Design the upper front panel of a robot's base, which also holds down the front of its deck. Datum: middle of the base at its lower edge; y forward, z up.

The panel is welded between two steel sides whose inner faces are 367.6 mm apart. Their profile goes from y = 275, z = 166 up to 268, back to y = 168, then up. A sensor slot's steel roof meets it from behind at z = 166, and is welded to it too. The deck's underside is at z = 298.1 and its front edge at y = 166. M4 screws come down through the deck at x = ±120, y = 159, and each may pull up with 100 N. A foam strip, 1 mm thick when squeezed, seals the deck from y = 137 to 165.

Disinfectant mist settles on the outside and is wiped off. Yearly need: 200.

One folded sheet can be front, top, riser and deck support together, so there is no seam on the top where mist could get in. It takes three bends, the middle one the opposite way to the others.

The last fold is a ledge under the deck. Its top is at z = 297.1, which leaves the 1 mm for the squeezed foam. It is 34 mm deep, back to y = 134, so the whole strip lies on metal. Two 5.4 mm holes take pressed-in M4 nuts.

The screws pull 8.4 mm from the riser. If 40 mm of ledge works at each, the stress is 100 × 8.4 / 9.8 = 86 MPa, low enough for 1.21 mm DC01.

The sheet is laser cut, as wide as the gap between the sides, and welds along its ends to their inner faces. The seams are ground before white powder coat.

CAD program (build123d, mm):

```python
"""Nose."""

from build123d import *

SKIN = 1.21
DECK_T = 1.9
SKIN_R = 1.5
CLINCH = {3: 4.2, 4: 5.4, 6: 8.7}  # holes for self-clinching nuts and standoffs
FOAM_GAP = 1


def pair(x, y, at=(0, 0)):
    return [(at[0] + x, at[1] + y), (at[0] - x, at[1] + y)]


BASE_W, BASE_L, BASE_H = 370, 550, 300
END, INNER = BASE_L / 2, BASE_W / 2 - SKIN
NOSE_H, STEP_Y = 268, 168
SLOT_Z = 121
SLOT_H = 45
SLOT_TOP = SLOT_Z + SLOT_H
NOSE_FLANGE = 34
DECK_SCREWS = pair(120, 159)  # down through the deck into the ledge's nuts
LEDGE_Z = BASE_H - DECK_T - FOAM_GAP


def at_z(z):
    return Plane.XY.offset(z)


def holes(plane, spots, d, reach=5):
    """Round holes that reach so far to each side of the plane."""
    with BuildSketch(plane) as sketch:
        with Locations(*spots):
            Circle(d / 2)
    extrude(sketch.sketch, reach, both=True, mode=Mode.SUBTRACT)


def outline(plane, points):
    """A polygon; a third number rounds that corner."""
    with BuildSketch(plane) as sketch:
        with BuildLine():
            Polyline(*[p[:2] for p in points], close=True)
        make_face()
        for u, v, r in [p for p in points if len(p) > 2]:
            fillet(sketch.vertices().sort_by_distance((u, v, 0))[0], r)
    return sketch.sketch


def folded(plane, points, t, r):
    """The section of a bent sheet: the points run along one face, and the metal lies to their left."""
    ways = [(Vector(b) - Vector(a)).normalized() for a, b in zip(points, points[1:])]
    near, far = [], []
    for p, a, b in zip(points, [ways[0], *ways], [*ways, ways[-1]]):
        q = Vector(p) + Vector(-a.Y - b.Y, a.X + b.X) * (t / (1 + a.dot(b)))
        turn = a.cross(b).Z
        near.append((*p, r + t * (turn > 0)) if abs(turn) > 1e-6 else p)
        far.append((q.X, q.Y, r + t * (turn < 0)) if abs(turn) > 1e-6 else (q.X, q.Y))
    return outline(plane, near + far[::-1])


with BuildPart() as part:
    extrude(folded(Plane.YZ, [(END, SLOT_TOP), (END, NOSE_H), (STEP_Y, NOSE_H), (STEP_Y, LEDGE_Z), (STEP_Y - NOSE_FLANGE, LEDGE_Z)], SKIN, SKIN_R), INNER, both=True)
    holes(at_z(LEDGE_Z), DECK_SCREWS, CLINCH[4])

result = part.part
```
